A robot's elbow turns on a reducer at one side and a hollow steel journal, 100 mm across, at the other. This part holds the journal's bearing and seal in the elbow's aluminium casting.

- Casting: recess 146 H7, 21 mm deep from its end face. Eight M4 threads lie in the floor on a 136 mm circle. Behind the floor a 122 mm bore leads to the motor.
- Thin-section bearing 100 x 125 x 13 mm, innermost; lip seal 100 x 120 x 8 mm, flush with the end face.
- Load: 74 kg hang on the joint; doubled for acceleration, that is 1.5 kN across the bearing.
- The casting runs up to 40 K above room temperature, and the bearing must stay tight.
- For a motor change the part comes out with bearing and seal in it.
- 400 a year.

Heat decides the material. Cast aluminium grows about 9.5 millionths per kelvin more than a steel bearing. Over 125 mm and 40 K that is 0.048 mm, more than a press fit of 0.04 mm. A C45 ring grows with the bearing and keeps the fit.

The ring is 145.9 mm outside and 21 mm long, so it slides into the recess and ends flush. Inside are two seats. The bearing's is 124.96 mm and opens inward; the seal's is 120 mm and opens outward. The step between them stops the bearing.

Eight counterbored holes take M4 screws, whose heads lie below the face. Between them are two M5 threads for a puller, since the ring lies flush and sticks: it goes in on flange sealant, which closes the gap round it.

It is turned from tube, which wastes little for such a thin ring. The bearing's seat is ground to size, and nickel plating keeps rust off.

The model, in OpenSCAD:

```openscad
/* The elbow's bearing and seal carrier. z runs outward along the joint from the middle of the elbow; the casting's end face is on z = 118, and the recess's floor on z = 97. */

$fn = 96;

EPS = 0.01;

POINT = 140;      // carbide drills
WIDE_PLAY = 0.1;  // off the diameter of large pilots, here the ring's outside
TIGHT = 0.04;     // press fits of tubes and large bearing rings: twice the 0.01 + 0.01 that bore and seat are held to
LEAD = 0.5;       // lead-in chamfers
ELBOW_HALF = 118;

// inside diameter, outside diameter, width
bearing = [100, 125, 13];
seal = [100, 120, 8];
carrier_d = 146;

CARRIER_SCREWS = 8;
CARRIER_M = 4;
CARRIER_CLEAR = 4.5;
CARRIER_SINK = 7.6;

PULLER_M = 5;
PULLER_PITCH = 0.8;
PULLER_DEPTH = 10;

carrier_t = seal[2] + bearing[2];
screw_pcd = carrier_d - 10;


// What a tool leaves: steps of [diameter, depth], and the drill's point.
module cutter(steps) {
    last = steps[len(steps) - 1];
    rotate_extrude()
        polygon([
            [0, EPS],
            for (i = [0 : len(steps) - 1])
                each [
                    [steps[i][0] / 2, i == 0 ? EPS : -steps[i - 1][1]],
                    [steps[i][0] / 2, -steps[i][1]]
                ],
            [0, -last[1] - last[0] / 2 / tan(POINT / 2)]
        ]);
}


// Places its children on the carrier's bolt circle, in the end face.
module carrier_screws(angles) {
    for (a = angles)
        rotate([0, 0, a])
            translate([screw_pcd / 2, 0, ELBOW_HALF])
                children();
}


// It holds bearing and lip seal, and comes out with both when the motor is changed. Being steel, it keeps the bearing's press fit in the warm hub.
module carrier_blank() {
    back = ELBOW_HALF - carrier_t;
    shoulder = ELBOW_HALF - seal[2];
    seat_r = (bearing[1] - TIGHT) / 2;
    seal_r = seal[1] / 2;
    outer_r = (carrier_d - WIDE_PLAY) / 2;

    rotate_extrude($fn = 360)
        polygon([
            [seat_r + LEAD, back],
            [(carrier_d - 1) / 2, back],
            [outer_r, back + LEAD],
            [outer_r, ELBOW_HALF],
            [seal_r + LEAD, ELBOW_HALF],
            [seal_r, ELBOW_HALF - LEAD],
            [seal_r, shoulder],
            [seat_r, shoulder],
            [seat_r, back + LEAD]
        ]);
}


difference() {
    carrier_blank();

    // screws
    carrier_screws([for (k = [0 : CARRIER_SCREWS - 1]) (k + 0.5) * 360 / CARRIER_SCREWS])
        cutter([[CARRIER_SINK, CARRIER_M + 0.2], [CARRIER_CLEAR, carrier_t + 0.2]]);

    // puller threads
    carrier_screws([0, 180])
        cutter([[PULLER_M, PULLER_DEPTH], [PULLER_M - PULLER_PITCH, PULLER_DEPTH + 2.5 * PULLER_PITCH]]);
}
```
